Background: a portal on rails must stop before it meets its buffers. A proximity switch in each foot looks down at a steel dog on the floor bed. This bracket carries the switch.

Requirements
- Fix to the inner face of the foot's 12 mm side plate, which has two 9 mm holes, 100 mm apart, 560 mm above the floor. Screws can only be turned from outside.
- Hold the switch upright, midway between those holes and 22 mm from the plate's face, with its sensing end at 425 mm.
- The switch is M12 × 1, threaded over 100 mm, and has one lock nut. Its height must be adjustable, as the gap to the dog is only 2.5 mm.
- The rail's head passes 123 mm from the plate.
- Loads are the switch's 70 g and vibration. 40 a year.

The switch stands square to a wall, so rolled steel angle already has the right shape. A 140 mm length of 100 × 50 × 8 mm S235 is sawn off and drilled; nothing is bent or welded.

The long leg lies on the side plate. Its two holes carry M8 threads, because the screws come from outside and nobody can hold a nut. They sit 20 mm below the top edge, which puts the short leg's underside at 480 mm.

That leg grips the switch 55 mm above its sensing end, near the middle of its thread. The hole is tapped M12 × 1: one turn moves the switch by 1 mm, and the single nut then locks it. The leg reaches 50 mm from the plate, less than half-way to the rail.

The model, in build123d:

```python
"""Limit bracket. Its back lies on y = 0 and its short leg's underside on z = 0, which is 480 mm above the floor."""

from build123d import *

SWITCH_M = 12
LIMIT_X = 136
FOOT_W = 340
SIDE_T = 12
FOOT_IN = FOOT_W - 2 * SIDE_T
SIDE_HOLES, SIDE_HOLE_Z, LIMIT_ANGLE = (-50, 50), 560, (50, 100, 8, 140)  # the holes' places either side of the switch, their height above the floor, and the angle's short leg, long leg, thickness and length
DOWN = (Align.CENTER, Align.CENTER, Align.MAX)
CUT = Mode.SUBTRACT


def outline(points):
    """A polygon; a third value rounds that corner."""
    with BuildSketch() as sketch:
        Polygon(*[p[:2] for p in points], align=None)
        for x, y, radius in (p for p in points if len(p) == 3):
            fillet(sketch.vertices().sort_by_distance((x, y, 0))[0], radius)
    return sketch.sketch


def slab(shape, amount, plane=Plane.XY, mode=Mode.ADD, both=False):
    """Extrudes a sketch, or the polygon through a list of points, from the plane."""
    extrude(plane * (outline(shape) if isinstance(shape, list) else shape), amount, dir=plane.z_dir, mode=mode, both=both)


def drill(plane, spots, d, depth):
    with Locations(plane), Locations(*spots):
        Cylinder(d / 2, depth, align=DOWN, mode=CUT)


LIMIT_SHELF = SIDE_HOLE_Z + 20 - LIMIT_ANGLE[1]

w, h, t, length = LIMIT_ANGLE
with BuildPart() as part:
    slab([(0, 0), (w, 0), (w, t), (t, t), (t, h), (0, h)], length / 2, Plane.YZ, both=True)
    drill(Plane.XZ, [(x, SIDE_HOLE_Z - LIMIT_SHELF) for x in SIDE_HOLES], 8, t)
    drill(Plane.XY.offset(t), [(0, FOOT_IN / 2 - LIMIT_X)], SWITCH_M, t)

result = part.part
```
